Each jaw of a sack gripper swings through 50° on a shaft. Design that shaft.

Datum is mid-length. At both ends it runs in a 6004 ball bearing (20 × 42 × 12), lying between 238 and 250 from the middle. Three levers sit on it, each 20 thick with a 25 mm reamed bore and a set screw: two centred at 225 either side, and one at +175. A bar ties all three levers together elsewhere, so the shaft sees no torque.

The lever at +175 pushes sideways with up to 3.3 kN while a sack is held. The gripper's mass comes off the payload, so keep it light. 600 a year.

With no torque to carry, only bending counts. If the shaft took the whole push alone, 3.3 kN at 69 from one bearing and 419 from the other makes about 195 N m. A 25 seat with a 14 bore has a section modulus of 1,375 mm³, so the stress is 142 MPa. That suits 42CrMo4.

The bore costs little strength and saves 0.6 kg on a 500 length, so I turn the shaft from tube and grind the seats.

The ends are 20.01 for a light press in the bearing rings. The lever seats are 24.96, so the levers slip on. Between them the shaft is 27, with shoulders at +165 and −215 that place one lever from each end. The third lever shares the longer seat and is held by its set screw. The 25 seats end at 238 and form the bearings' shoulders. The shaft is blackened.

The model, in CadQuery:

```python
"""Pivot shaft."""

import cadquery as cq

SNUG = 0.01
SLIP = 0.04
BEARINGS = {"6004": (20, 42, 12)}
END_X = 238
SWING_X = 215
CRANK_T = 20
JAW_SHAFT_D = 25
TOGGLE_X = 175

SHAFT_EDGE = 0.4
CRANK_X = TOGGLE_X - CRANK_T / 2
PIVOT_END = END_X + BEARINGS["6004"][2]
JAW_SEAT_D, PIVOT_BORE = JAW_SHAFT_D - SLIP, 14


def rod(d, z0, z1):
    """A round bar from z0 to z1 with both ends chamfered."""
    return (
        cq.Workplane("XY", origin=(0, 0, z0))
        .circle(d / 2)
        .extrude(z1 - z0)
        .edges("%CIRCLE")
        .chamfer(SHAFT_EDGE)
    )


result = (
    rod(20 + SNUG, -PIVOT_END, PIVOT_END)
    .union(rod(JAW_SEAT_D, -END_X, END_X))
    .union(rod(27, -SWING_X, CRANK_X))
    .faces(">Z")
    .workplane()
    .hole(PIVOT_BORE)
    .edges("%CIRCLE")
    .edges(cq.selectors.RadiusNthSelector(0))
    .chamfer(SHAFT_EDGE)
)
```
